The upper strut of an exoskeleton's thigh hangs from the hip joint, and a second tube slides in it to set the length.

- Sliding tube: Ø27.7. Its top stands 1 to 86 mm below this tube's top, in 18 settings 5 mm apart.
- Upper socket: bore 32.2, holds the top 26.5 mm by bonding. An M4 screw enters from the side toward the body, 12.5 mm below the tube's top.
- Lower collar: bore 32.2, holds the bottom 24.4 mm by bonding. A key block, 16 along the tube × 14 wide with 2.6 corner radii, passes through the rear wall 12.4 mm above the lower end.
- From seat to seat: 122.4 mm.
- The setting should be readable from the front.
- Separate load cases: 82 N m fore and aft, 98 N m sideways.
- Left and right legs should share the part.
- 200 a year.

A stock 32 × 2 mm tube in 6061 fits both seats with 0.2 mm for adhesive, and its 28 mm bore gives the sliding tube 0.3 mm. So the part is sawn to 122.4 mm, then milled and drilled.

The section modulus is 1,331 mm³. Sideways, 98 N m gives 74 MPa. Fore and aft, 82 N m gives 62 MPa in the plain wall. A 5 mm hole in the front, 94.5 mm below the top, is the window for the setting. It raises the stress locally about threefold, to some 185 MPa, still below the yield of about 275 MPa.

The hole alone doesn't make the setting readable: the inner tube always covers it. A row of four, 21 mm apart, would fail too: the inner tube would cover them all at the six shortest of its 18 settings. So the inner tube's designer is asked to laser-mark the numbers 1 to 18 on its front, 2.5 mm high and 5 mm apart, from 93.5 mm below its top for the shortest setting to 8.5 mm for the longest; the hole then shows the one that is set. It is the only hole in the front, because a second one 21 mm higher would show a number four too high.

The rear window for the key lies wholly within the bonded collar. The 4.1 mm screw hole is drilled on both sides, so one tube serves either leg. Chamfers of 0.6 mm at both ends ease it into its seats.

The part in CadQuery (millimetres):

```python
"""Thigh outer tube."""

import cadquery as cq

SOCKET_L = 28
HIP_SOCKET = -65.5
SOCKET_END = 1.5
OUTER_D = 32
OUTER_WALL = 2
TUBE_LEAD = 0.6
MARK_D, MARK_UP = 5, 3.5  # window for the number on the inner tube: diameter, and its middle above the collar
COLLAR_H = 46
CLAMP_H = 20
SLIT = 1.6
KEY_Z = 34
KEY_BODY = (16, 14, 2.6)
THIGH_COLLAR = -197


TUBE_SEAT = SOCKET_L / 2 - SOCKET_END  # the outer tube's upper end, over the socket's middle
COLLAR_SEAT = CLAMP_H + SLIT  # its lower end, in the collar
THIGH_OUTER = HIP_SOCKET + TUBE_SEAT - THIGH_COLLAR - COLLAR_SEAT


def tube_profile(d, bore, z0, z1, lead=TUBE_LEAD):
    """A tube's section, with a lead-in inside and outside at both ends."""
    c = TUBE_LEAD
    return [(bore + 2 * c, z0), (d - 2 * lead, z0), (d, z0 + lead), (d, z1 - lead), (d - 2 * lead, z1), (bore + 2 * c, z1), (bore, z1 - c), (bore, z0 + c)]


def key_window(z):
    length, width, r = KEY_BODY
    return cq.Workplane("YZ", origin=(0, 0, z)).rect(width, length).extrude(OUTER_D).edges("|X").fillet(r)


def outer_tube_holes(length):
    """The holes for the M4 screw, and the one through which the length is read. z = 0 is the tube's upper end."""
    mark = length + COLLAR_SEAT - COLLAR_H - MARK_UP
    screw = cq.Workplane("XZ", origin=(0, 0, -TUBE_SEAT)).circle(4.1 / 2).extrude(OUTER_D, both=True)
    reading = cq.Workplane("YZ", origin=(0, 0, -mark)).circle(MARK_D / 2).extrude(-OUTER_D)
    return screw, reading


length = THIGH_OUTER

profile = tube_profile(OUTER_D, OUTER_D - 2 * OUTER_WALL, -length, 0)
tube = (
    cq.Workplane("XZ")
    .polyline([(d / 2, z) for d, z in profile])
    .close()
    .revolve(360, (0, 0), (0, 1))
    .cut(key_window(KEY_Z - COLLAR_SEAT - length))
)
for hole in outer_tube_holes(length):
    tube = tube.cut(hole)

result = tube
```
